- Holds the battery lid on a 3 kg walking robot when someone lifts the robot by that lid.
- Fifteen are needed each year.
- Heights are from the seam between lid and housing, whose outer walls are flush.
- Above: M2 holes in the lid at 4 and 13 mm.
- Below: a barb on the housing, 3 mm wide and 1.8 mm proud. Its square underside is at -14 mm; its ramp runs out at -7 mm.
- Worst load: 30 N upward on the lid at one link.
- It must engage when the lid is pushed down, stay shut under load, and open with one finger, without tools.

Pulling harder must not open this catch, so a window hooks squarely under the barb and only a finger can free it. The link is PETG, printed flat so that it springs along its layers.

The window is 4 mm wide for the 3 mm barb, and its lower edge sits 0.3 mm under the barb so that it drops in. In a strip 8 mm wide and 1.2 mm thick, 4 mm of width remains beside the window: 30 N / (4 x 1.2) = 6 MPa. A 3 mm bar closes the window below.

To open, the bar must move out 1.8 mm. It lies 18 mm below the lower screw, which keeps the strain at 1.5 x 1.2 x 1.8 / 18² = 1 %. Below the bar the strip turns out at 45 degrees into a tab that stands 4.5 mm off the wall, enough for a fingertip.

The part in CadQuery (millimetres):

```python
"""Catch link, lying flat: y is the height from the seam, and z = 0 is the face that lies on the walls.
Screwed to the lid; its window hooks under a barb of the housing until a finger pulls the tab out, the rear one first.
Each lid has three, one at the rear and two in front. They stand round the centre of mass, so the robot can be lifted by its lid: at 2 g a front link bears 30 N, 6 MPa."""

import cadquery as cq

M2_CLEAR = 2.3
LEAD_IN = 0.5
LATCH_W = 8
LATCH_L = 27
LATCH_T = 1.2
LATCH_SCREWS = (4, 13)
STUD_Z = -7
CATCH_Z = -14
CATCH_W = 3
CATCH_PLAY = 0.3
CATCH_BAR = 3
TAB_L = 4.5
TAB_OUT = 4.5

top, knee = (LATCH_SCREWS[-1] + STUD_Z + LATCH_L) / 2, CATCH_Z - CATCH_PLAY - CATCH_BAR

profile = (
    cq.Workplane("YZ")
    .polyline([(top, 0), (top, LATCH_T), (knee + LEAD_IN, LATCH_T), (knee + LEAD_IN - TAB_L, TAB_OUT + LATCH_T),
               (knee - TAB_L, TAB_OUT + LATCH_T), (knee - TAB_L, TAB_OUT), (knee, 0)])
    .close()
    .extrude(LATCH_W / 2, both=True)
)
outline = (
    cq.Workplane("XY")
    .center(0, (top + knee - TAB_L) / 2)
    .rect(LATCH_W, top - knee + TAB_L)
    .extrude(TAB_OUT + LATCH_T)
    .edges("|Z")
    .fillet(3)
)
screws = (
    cq.Workplane("XY")
    .pushPoints([(0, z) for z in LATCH_SCREWS])
    .circle(M2_CLEAR / 2)
    .extrude(TAB_OUT + LATCH_T)
)
window = (
    cq.Workplane("XY")
    .center(0, (CATCH_Z + STUD_Z) / 2)
    .rect(CATCH_W + 2 * LEAD_IN, STUD_Z - CATCH_Z + 2 * CATCH_PLAY)
    .extrude(TAB_OUT + LATCH_T)
    .edges("|Z")
    .fillet(LEAD_IN)
)

result = profile.intersect(outline).cut(screws).cut(window)
```
